An optical table has rows of M6 through holes in its 5 mm upper skin. Whatever falls or drips into a hole must stay where it can be sucked out.

- Each part closes 19 holes, half a row, from below. The holes are 25 mm apart.
- Screws reach 20 mm below the working face.
- Below the skin is a steel honeycomb. Its walls come within 5.9 mm of a hole's centre. Between neighbouring holes a wall crosses the row, with a half-round notch 7 mm wide and 3.5 mm deep against the skin.
- The part is glued to the skin before the core is bonded on, and must keep that glue out of the threads.
- Contact with isopropanol and small spills, at 15 to 30 °C.
- 34,800 parts a year.

Nineteen cups tied into one strip keep their own pitch, and 34,800 strips a year pay for an injection mould. PBT stands isopropanol, and the 30% glass keeps shrinkage low, so the pitch holds over 450 mm.

Each cup is 10 mm across at the mouth, 0.9 mm clear of the nearest honeycomb wall. The 1.2 mm wall gives the rim a land for glue and leaves a 7.6 mm opening round the M6 hole. The sides taper by 1° for release from the mould. At the depth of the longest screw, about 0.5 mm remains all round it.

A cup is 22 mm high and 20.8 mm deep inside. With the skin, its floor lies 25.8 mm below the working face, beyond the 20 mm screw.

The ties are 3.5 mm wide and 1.8 mm thick, and pass through the notches.

The model, in CadQuery:

```python
"""Cup strip. Mouths down; z = 0 is the face that is glued to the skin."""

from math import radians, tan
import cadquery as cq

TOP_W = 1000
GRID = 25
BORDER = 37.5
COLUMNS = round((TOP_W - 2 * BORDER) / GRID) + 1
CUPS, CUP_D, CUP_H, CUP_WALL, CUP_DRAFT = COLUMNS // 2, 10, 22, 1.2, 1
TIE_W, TIE_T = 3.5, 1.8


def cones(wall):
    radius, height = CUP_D / 2 - wall, CUP_H - wall
    cone = cq.Solid.makeCone(radius, radius - height * tan(radians(CUP_DRAFT)), height)
    return cq.Workplane("XY").rarray(GRID, GRID, CUPS, 1).eachpoint(lambda loc: cone.moved(loc))


result = (
    cq.Workplane("XY")
    .box((CUPS - 1) * GRID, TIE_W, TIE_T, centered=(True, True, False))
    .union(cones(0))
    .cut(cones(CUP_WALL))
)
```
